We need the disc that joins a rover wheel's rim to its hub. Four a year.

Measure from the wheel's axis and the rim's middle plane.
- Rim: 5052 aluminium, 287 mm inside, 100 mm wide, 3 mm wall. The disc sits on the middle plane. Windows in the rim begin 11 mm to either side of it.
- Hub: a 60 mm flange whose face lies 1.5 mm inboard of the middle plane, with a 28 mm spigot and four M5 threads on a 46 mm circle.

Loads at the 305 mm tread: 450 N upward in a jolt and 120 N sideways in a skid turn. Drive torque peaks at 40 N m.

The wheel comes off its hub for service, but never off its rim. It runs in dry sand and grit. The rover is over its mass limit, so every gram counts.

The disc has to carry 40 N m from four screws to the rim and weigh little. I cut it from 3 mm 5052 sheet, the rim's own alloy and thickness, so the two weld well. Four discs a year suit a laser, which cuts the outline and all holes in one go.

The outside is 287 mm, to meet the rim's bore for welding. The centre hole is 28.3 mm, so the hub's spigot centres the wheel and the 5.5 mm screw holes needn't.

At peak torque each screw carries 40 / 0.023 / 4 = 435 N, which presses on the sheet with 435 / (5 × 3) = 29 MPa.

Six 32 mm holes, ten of 36 mm and five of 12 mm take out about 125 g and leave roughly 390 g. The inner ring of holes starts at 46 mm radius, so the hub's flange bears on whole sheet. Outside the large holes a 15.5 mm band remains for the weld. The side load is still to be tested.

CAD program (build123d, mm):

```python
"""Wheel web. The hub's flange bears on z = 0 and z points outboard, so the rim's middle plane lies at z = 1.5."""

from collections import namedtuple
from math import cos, radians, sin, tan
from build123d import *

X, Y, Z = Vector(1, 0, 0), Vector(0, 1, 0), Vector(0, 0, 1)
PITCH = {2.5: 0.45, 3: 0.5, 4: 0.7, 5: 0.8, 6: 1, 6.35: 1.27, 8: 1.25, 12: 1.75}
CLEARANCE = {2.5: 2.9, 3: 3.4, 4: 4.5, 5: 5.5, 6: 6.6, 8: 9}
DRILL_POINT = 118
WHEEL_R = 152.5
TREAD_T = 6
RIM_R, RIM_T = WHEEL_R - TREAD_T, 3
WEB_T = 3
WEB_RINGS = ((62, 6, 32), (110, 10, 36), (86, 5, 12))  # radius, count, diameter
HUB_PILOT = 28
HUB_PCD = 46


def frame(origin=(0, 0, 0), z=Z, x=None):
    """A place whose z axis points along z."""
    z = Vector(z)
    return Plane(origin, x_dir=x or (X - z * z.X if abs(z.X) < 0.9 else Y - z * z.Y), z_dir=z).location


def polar(radius, angle, centre=(0, 0)):
    return centre[0] + radius * cos(radians(angle)), centre[1] + radius * sin(radians(angle))


def bolt_circle(pcd, count, z=0, start=0):
    return [(*polar(pcd / 2, start + 360 * k / count), z) for k in range(count)]


Hole = namedtuple("Hole", "at way d depth kind blind sink")


def holes(points, way, d, depth, kind="cut", blind=False, sink=0):
    """Holes that enter at the points. kind: cut with the outline, drill, recess (it ends in the drill's point), tap or ream; sink: the diameter of a countersink."""
    return [Hole(Vector(p), Vector(way), d, depth, kind, blind, sink) for p in points]


def clear(points, way, screw, depth, kind="cut"):
    return holes(points, way, CLEARANCE[screw], depth, kind)


def pilot(hole):
    """Diameter and depth, to its shoulder, of the drill that goes before a blind thread."""
    return hole.d - PITCH[hole.d], hole.depth + 3 * PITCH[hole.d]


def drill(*tables):
    """Cuts the holes into the part that is being built."""
    tools = []
    for hole in (h for table in tables for h in table):
        r = hole.d / 2
        mouth = [(hole.sink / 2, -1), (hole.sink / 2, 0), (r, hole.sink / 2 - r)] if hole.sink else [(r, 0)]
        end = [(r, hole.depth), (0, hole.depth + r / tan(radians(DRILL_POINT / 2)) * (hole.kind == "recess"))]
        if hole.blind and hole.kind == "tap":
            d, depth = pilot(hole)
            end = [(r, hole.depth), (d / 2, hole.depth), (d / 2, depth), (0, depth + d / 2 / tan(radians(DRILL_POINT / 2)))]
        section = Face(Wire.make_polygon([(a, 0, b) for a, b in [(0, mouth[0][1]), *mouth, *end]]))
        tools.append(frame(hole.at, hole.way) * Solid.revolve(section, 360, Axis.Z))
    add(tools, mode=Mode.SUBTRACT)


WEB_SCREWS = clear(bolt_circle(HUB_PCD, 4, WEB_T), -Z, 5, WEB_T)

with BuildPart() as web:
    with BuildSketch():
        Circle(RIM_R - RIM_T)
        Circle(HUB_PILOT / 2 + 0.15, mode=Mode.SUBTRACT)
        for radius, count, d in WEB_RINGS:
            with PolarLocations(radius, count, start_angle=180 / count if d < 20 else 18):
                Circle(d / 2, mode=Mode.SUBTRACT)
    extrude(amount=WEB_T)
    drill(WEB_SCREWS)

result = web.part
```
